Please design the top plate of a small toy cart. It ties the two side walls together, carries a 50 g load and takes a child's 70 N push.

Datum: the cart's middle, heights from the table. The walls are plywood, 2.8 to 3.2 mm thick, with inner faces 18 mm apart. The plate sits on their top edges at 37 mm, from x = 5 to 19.5. From each wall a tab 7 mm long, centred at x = 12, rises 3 mm. Both ends of the tab carry a springy nib 0.15 mm proud.

A motor 24.4 mm across stands below, centred at x = -4.7, with its flat top at 36.3 mm. A 6 mm bearing boss on it reaches 36.9 mm and must not take the push.

Children fit and remove the plate by hand, without glue. 20,000 a year, indoors.

The walls support this plate only at one end, so a hard push at the other end bends it down onto the motor. I use that. A 6.5 mm hole over the 6 mm boss lets the plate sink 0.7 mm and land on the motor's flat top, and the bearing stays unloaded.

The plate is 39 x 34 mm, which covers the motor with 4.8 mm to spare on each side and gives room for the load. It is 3 mm plywood, as thick as the tabs are high, so they finish flush. Laser cutting makes the outline, hole and slots in one pass.

The slots are 7.1 mm long, so each nib is squeezed by 0.1 mm. They are 3.3 mm wide to accept the thickest wall. A small point, 0.35 mm high, on each slot's outer edge presses a 3 mm tab against the inner edge, and crushes if the wall is thicker.

The part in CadQuery (millimetres):

```python
"""Roof. x and y run from the cart's middle; z = 0 is the plate's underside, 37 mm above the table."""

import math
import cadquery as cq

RACK_MODULE = 1
PITCH_LINE = 9.5
PLY = 3
CART_LENGTH, CART_WIDTH = 39, 24
ROOF_WIDTH = 34
PLATE_CORNER = 2
TAB_PLAY = 0.1
SLOT_WIDTH = 3.3  # takes plywood of 2.8 to 3.2
CRUSH, CRUSH_LENGTH = 0.35, 0.6  # a point in each slot holds the side plate to the slot's inner edge, and gives way to thick plywood
ROOF_TAB_X, ROOF_TAB = 12, 7
BOSS_HOLE = 6.5
WHEELBASE = 28
WHEEL_TEETH = 10
WHEEL_RADIUS = RACK_MODULE * WHEEL_TEETH / 2
GEAR_MODULE = 0.5
GEAR_TEETH = 26
IDLER_TEETH = 20
WORM_PITCH_D = 5
AXLE_Z = PITCH_LINE + WHEEL_RADIUS
IDLER_Z = 17
SPUR_CENTRES = GEAR_MODULE * (GEAR_TEETH + IDLER_TEETH) / 2
SPUR_SLOPE = math.degrees(math.asin((IDLER_Z - AXLE_Z) / SPUR_CENTRES))
IDLER_X = WHEELBASE / 2 - SPUR_CENTRES * math.cos(math.radians(SPUR_SLOPE))
MOTOR_X = IDLER_X - (GEAR_MODULE * IDLER_TEETH + WORM_PITCH_D) / 2


def tab_slots(xs, tab):
    """The slots for both side plates' tabs. Their inner edges lie in line with the side plates' inner faces."""
    inner = CART_WIDTH / 2 - PLY
    outer = inner + SLOT_WIDTH
    half = (tab + TAB_PLAY) / 2
    slots = cq.Workplane("XY")
    for x in xs:
        slots = slots.polyline([
            (x - half, inner),
            (x + half, inner),
            (x + half, outer),
            (x + CRUSH_LENGTH / 2, outer),
            (x, outer - CRUSH),
            (x - CRUSH_LENGTH / 2, outer),
            (x - half, outer),
        ]).close()
    return slots.extrude(PLY).mirror("XZ", union=True)


result = (
    cq.Workplane("XY")
    .rect(CART_LENGTH, ROOF_WIDTH)
    .extrude(PLY)
    .edges("|Z")
    .fillet(PLATE_CORNER)
    .cut(tab_slots([ROOF_TAB_X], ROOF_TAB))
    .faces(">Z")
    .workplane(origin=(MOTOR_X, 0, 0))
    .hole(BOSS_HOLE)
)
```
